Under each of two sorting trays sits an LED board that lights parts from below. This item carries the board between the two side plates of a moving carriage.

Positions are from the board's middle, heights from the fixing holes. The side plates' inner faces are 272 mm apart. Each has two 5.5 mm holes at ±95 mm along the plate, and their screws are driven from outside. The board is 240 mm along the plates and 230 across, with holes for M3 at ±114 and ±109 mm; its underside should lie 24 mm up. It gives off 14 W and has bare solder joints underneath. Its lead, 4 mm thick, goes down at 106 mm along and −84 across.

The carriage shakes lengthwise by 3 mm at 15 Hz. We build 60 a year.

The board needs a flat, stiff floor that spans 272 mm. A channel folded from 2 mm galvanised sheet gives it: the floor on top, with a 26 mm flange down at each side plate. The board's 14 W go off mostly into the air round it.

The floor lies 16 mm above the fixing holes. Press-in standoffs, in four 4.2 mm holes, lift the board another 8 mm and keep its solder joints off the metal.

Nuts inside the flanges would be awkward to hold, so each flange has two 6.4 mm holes for M5 clinch nuts. The channel is 260 mm long, 10 mm past the board at each end. An 18 mm hole takes a grommet for the lead, which would otherwise chafe on the edge as the carriage shakes.

The model, in OpenSCAD:

```openscad
// Light tray. x runs along the side plates, y across and z up; the board's middle lies at x = 425, y = 0, and the fixing holes at z = 814.

$fn = 96;
eps = 0.01;

CLINCH_5 = 6.4;  // hole for an M5 self-clinching nut
SHEET_T = 2;
CAMERA_X = 425;
TRAY_HALF = 146;
CHEEK_T = 10;
CHEEK_IN = TRAY_HALF - CHEEK_T;
LIGHT_X = CAMERA_X;
LIGHT_Z = 830;
LIGHT_BOARD = [240, 230];
LIGHT_HOLES = [for (x = [-114, 114], y = [-109, 109]) [x, y]];
LIGHT_PLUG = [106, -84];
GROMMET_HOLE = 18;
LIGHT_SCREWS = [for (dx = [-95, 95]) [LIGHT_X + dx, LIGHT_Z - 16]];

// A rectangle about the y axis with its two top corners rounded.
module arch(half, bottom, top, r) {
    hull() {
        for (side = [-1, 1])
            translate([side * (half - r), top - r])
                circle(r);
        translate([-half, bottom])
            square([2 * half, 1]);
    }
}

// Section of folded sheet with an inside radius of t, open at the bottom.
module folded(half, bottom, top, t) {
    difference() {
        arch(half, bottom, top, 2 * t);
        arch(half - t, bottom - eps, top - t, t);
    }
}

// Cutter for a hole down through the top sheet.
module top_hole(spot, d) {
    translate([LIGHT_X + spot[0], spot[1], LIGHT_Z - SHEET_T - eps])
        cylinder(d = d, h = SHEET_T + 2 * eps);
}

module tray() {
    length = LIGHT_BOARD[0] + 20;

    difference() {
        translate([LIGHT_X - length / 2, 0, 0])
            rotate([90, 0, 90])
                linear_extrude(length)
                    folded(CHEEK_IN, LIGHT_Z - 26, LIGHT_Z, SHEET_T);

        for (p = LIGHT_SCREWS)
            translate([p[0], 0, p[1]])
                rotate([90, 0, 0])
                    cylinder(d = CLINCH_5, h = 2 * (CHEEK_IN + eps), center = true);

        for (p = LIGHT_HOLES)
            top_hole(p, 4.2);

        top_hole(LIGHT_PLUG, GROMMET_HOLE);
    }
}

tray();
```
